Design the right wall of a welded housing, 40 a year, that holds a turning spindle and a 500 kg load 510 mm ahead of it. Heights count from the housing's foot, which is faced after welding, and depths from the front plate's front face. The wall joins that 20 mm plate, a 21 mm floor, and a roof whose shoulder ends level at 743 mm, 12 mm wide. A rear cover closes the housing at 480 mm depth, with M6 screws at heights of 120, 315, 510 and 705 mm. A bracket outside is held by M10 screws at depths of 290, 360 and 450 mm, height 31 mm, which reach 11 mm into the wall. A grease gun must reach a nipple 117 mm inside the wall's outer face, at depth 199 and height 534 mm, which points outward and 33 degrees down. The spindle's gear turns within a hand's reach of that opening, so a 90 x 32 mm blind rubber grommet for 12 mm plate must close it. A turning flange begins 75 mm ahead of the front plate.

Strength asks little here. Half the load's moment about the wall's middle is 4.9 kN x 750 mm / 2 = 1.8 kN m, which puts 4 MPa into a 12 x 480 mm section. The joints settle the thickness: 12 mm matches the roof's shoulder, takes the cover's M6 threads in the rear edge, and gives the M10 screws a full thread.

The plate is laser-cut S235. Its lower edge stops 2 mm above the foot, so the later facing cut touches only the floor plate. The bracket and cover threads are also left until after welding.

The nipple's line crosses the wall at a height of about 462 mm. A 90 x 32 mm slot, centred at 463 mm high and 217 mm deep, lets the gun in along that line. It also fits the blind grommet, which stays in whenever the spindle can turn and comes out only for greasing, with the drive switched off. In its lower part the plate runs 50 mm ahead of the front plate, short of the flange.

The part in FreeCAD (millimetres):

```python
"""Right side plate, lying flat: x is the depth, y the height, and z runs outward from the wall's inner face."""

from math import radians, tan
import FreeCAD as App
import Part
from FreeCAD import Vector

PITCH = {4: 0.7, 6: 1, 8: 1.25, 10: 1.5, 12: 1.75, 16: 2, 20: 2.5}  # ISO 261, coarse
CORE = {4: 3.3, 6: 5, 8: 6.8, 10: 8.5, 12: 10.2, 16: 14, 20: 17.5}  # tap drills
PAD_T = 12
BEAM_H = 60
BEAM_TOP = PAD_T + BEAM_H
RAIL_SEAT_BAR = 15
RAIL_SEAT_H = 13
RAIL_H = 21
RAIL_TOP = BEAM_TOP + RAIL_SEAT_H + RAIL_H
WHEEL_Y = 395
RACK_MODULE = 2
RACK_PINION_TEETH = 20
RACK_H = 25
RACK_Z = BEAM_TOP + RAIL_SEAT_BAR + 1
RACK_PINION_R = RACK_MODULE * RACK_PINION_TEETH / 2
WHEEL_Z = RACK_Z + RACK_H - RACK_MODULE + RACK_PINION_R
SADDLE_T = 19
SHOE_H = 55
SADDLE_Z = RAIL_TOP + SHOE_H
HOUSE_D = 480
AXIS_H = 620
CROWN = 205
SHOULDER = 80
FOOT_Z = SADDLE_Z + SADDLE_T
SIDE_T = 12
WALL_LIFT = 2
EAVE_LAND = 2
EAVE = CROWN - SHOULDER - EAVE_LAND
TOE, TOE_LOW, TOE_HIGH = 50, 250, 390
SLOT_L, SLOT_W, SLOT_AT = 90, 32, (217, 463)  # the grease gun's way to the rear bearing
COVER_SCREW_ZS = (-500, -305, -110, 85)
COVER_THREAD = 14
APRON_SCREWS = [(x, 80) for x in (-105, -35, 55)]  # the outside bracket's, counted from the shaft that it carries


def on(z, points):
    return [Vector(x, y, z) for x, y in points]


def bore(shape, d, depth, places):
    for place in places:
        shape = shape.cut(Part.makeCylinder(d / 2, depth, place, Vector(0, 0, -1)))
    return shape


def core_depth(size, depth):
    """How deep the tap drill goes for a blind thread."""
    return depth + 3 * PITCH[size]


def point(d):
    """Height of a 118 degree drill point."""
    return d / 2 / tan(radians(59))


def tapped(shape, size, depth, places, inward):
    core, end = CORE[size], core_depth(size, depth)
    for place in places:
        thread = Part.makeCylinder(size / 2, depth, place, inward)
        drill = Part.makeCylinder(core / 2, end - depth, place + inward * depth, inward)
        tip = Part.makeCone(core / 2, 0, point(core), place + inward * end, inward)
        shape = shape.cut(thread.multiFuse([drill, tip]))
    return shape


def slot(length, width, at, height):
    x, y = at
    r = width / 2
    a = length / 2 - r
    outline = Part.Wire([
        Part.LineSegment(Vector(x - a, y - r, 0), Vector(x + a, y - r, 0)).toShape(),
        Part.Arc(Vector(x + a, y - r, 0), Vector(x + a + r, y, 0), Vector(x + a, y + r, 0)).toShape(),
        Part.LineSegment(Vector(x + a, y + r, 0), Vector(x - a, y + r, 0)).toShape(),
        Part.Arc(Vector(x - a, y + r, 0), Vector(x - a - r, y, 0), Vector(x - a, y - r, 0)).toShape(),
    ])
    return Part.Face(outline).extrude(Vector(0, 0, height))


def side_plate():
    corners = on(0, [(-TOE, WALL_LIFT), (HOUSE_D, WALL_LIFT), (HOUSE_D, AXIS_H + EAVE), (0, AXIS_H + EAVE), (0, TOE_HIGH), (-TOE, TOE_LOW)])
    plate = Part.Face(Part.makePolygon(corners + corners[:1])).extrude(Vector(0, 0, SIDE_T))
    return tapped(plate, 6, COVER_THREAD, [Vector(HOUSE_D, AXIS_H + z, SIDE_T / 2) for z in COVER_SCREW_ZS], Vector(-1, 0, 0))


RIGHT_SIDE_SCREWS = [(WHEEL_Y + x, WHEEL_Z - FOOT_Z + y) for x, y in APRON_SCREWS]

plate = side_plate()
plate = plate.cut(slot(SLOT_L, SLOT_W, SLOT_AT, SIDE_T))
plate = bore(plate, 10, SIDE_T, on(SIDE_T, RIGHT_SIDE_SCREWS))

result = plate
Part.show(result)
```
